A door drive's two 8 mm shafts each run in two sealed 608 bearings, 22 mm across and 7 mm wide, and this part holds one of them. The shaft's axis lies 31 mm above a steel deck that offers M4 threads 25 mm to either side of the axis, 1 mm from the bearing's inner face toward its middle. The belt's pull beside the outer bearing loads it with up to 250 N upward at 100 rpm; the two bearings' centres are 44 mm apart, the same part must serve both positions turned round, and each bearing must be held against moving toward the other. The drive runs dry and indoors; 4,000 a year are needed.

Two bearings on one shaft must line up, so the seat and the foot are machined in one piece of 6061, with outline, bore and seat cut in the same set-up. A bent sheet bracket would leave the height to the bend.

The seat is 21.98 mm, a light press fit, and 7 mm deep, with a 0.5 mm lead-in. Behind it an 18 mm bore leaves a 2 mm shoulder that touches only the outer ring; turned back to back, the two shoulders keep the bearings apart. The block is 12 mm thick and has 5 mm of metal beside the bearing.

The foot is 64 mm wide and 7 mm high. Its 4.5 mm holes lie in the middle of the thickness, 2.5 mm from the bearing's, so the 250 N, shared by two screws, hardly tilts it. The upright part is 32 mm wide, with 5 mm fillets at its foot and a rounded top.

The model, in CadQuery:

```python
"""Bearing block. About the shaft, which runs along z; y points up from the deck, and the bearing's shoulder is z = 0."""

import cadquery as cq

PLATE = 3.04
CLEAR = {3: 3.4, 4: 4.5, 5: 5.5, 6: 6.6}
DECK_Z = 276
DECK_TOP = DECK_Z + PLATE
SHAFT_Z = 310
BEARING_D = 22
BEARING_W = 7
BEARING_SEAT = BEARING_D - 0.02  # N7
PEDESTAL_T, PEDESTAL_R, PEDESTAL_FOOT, PEDESTAL_HOLE, PEDESTAL_BORE = 12, 16, (32, 7), 25, 18
PEDESTAL_MID = BEARING_W - PEDESTAL_T / 2
FOOT_BOTTOM = DECK_TOP - SHAFT_Z
FOOT_TOP = FOOT_BOTTOM + PEDESTAL_FOOT[1]


def both_sides(half):
    """The corners of a symmetric figure from those of its right half."""
    return [*half, *[(-x, y) for x, y in half[::-1]]]


PEDESTAL_SIDE = both_sides([(PEDESTAL_FOOT[0], FOOT_BOTTOM), (PEDESTAL_FOOT[0], FOOT_TOP),
                            (PEDESTAL_R, FOOT_TOP), (PEDESTAL_R, PEDESTAL_R)])

pedestal = (
    cq.Workplane("XY", origin=(0, 0, BEARING_W))
    .polyline(PEDESTAL_SIDE).close()
    .extrude(-PEDESTAL_T)
)

# shoulders, foot ends and the corners where the feet meet the pedestal
pedestal = (
    pedestal
    .edges("|Z").filter(lambda e: e.Center().y > PEDESTAL_R - 0.01).fillet(14)
    .edges("|Z").filter(lambda e: abs(e.Center().x) > PEDESTAL_FOOT[0] - 0.01 and e.Center().y > FOOT_TOP - 0.01).fillet(1)
    .edges("|Z").filter(lambda e: abs(e.Center().x) < PEDESTAL_R + 0.01 and e.Center().y < FOOT_TOP + 0.01).fillet(5)
)

# bearing seat, with its lead-in
pedestal = (
    pedestal
    .faces(">Z").workplane(origin=(0, 0, BEARING_W))
    .cboreHole(PEDESTAL_BORE, BEARING_SEAT, BEARING_W)
    .faces(">Z").edges(cq.selectors.NearestToPointSelector((0, 0, BEARING_W)))
    .chamfer(0.5)
)

# screw holes through the feet
screws = (
    cq.Workplane("XZ", origin=(0, FOOT_BOTTOM, PEDESTAL_MID))
    .pushPoints([(-PEDESTAL_HOLE, 0), (PEDESTAL_HOLE, 0)])
    .circle(CLEAR[4] / 2)
    .extrude(-PEDESTAL_FOOT[1])
)

result = pedestal.cut(screws)
```
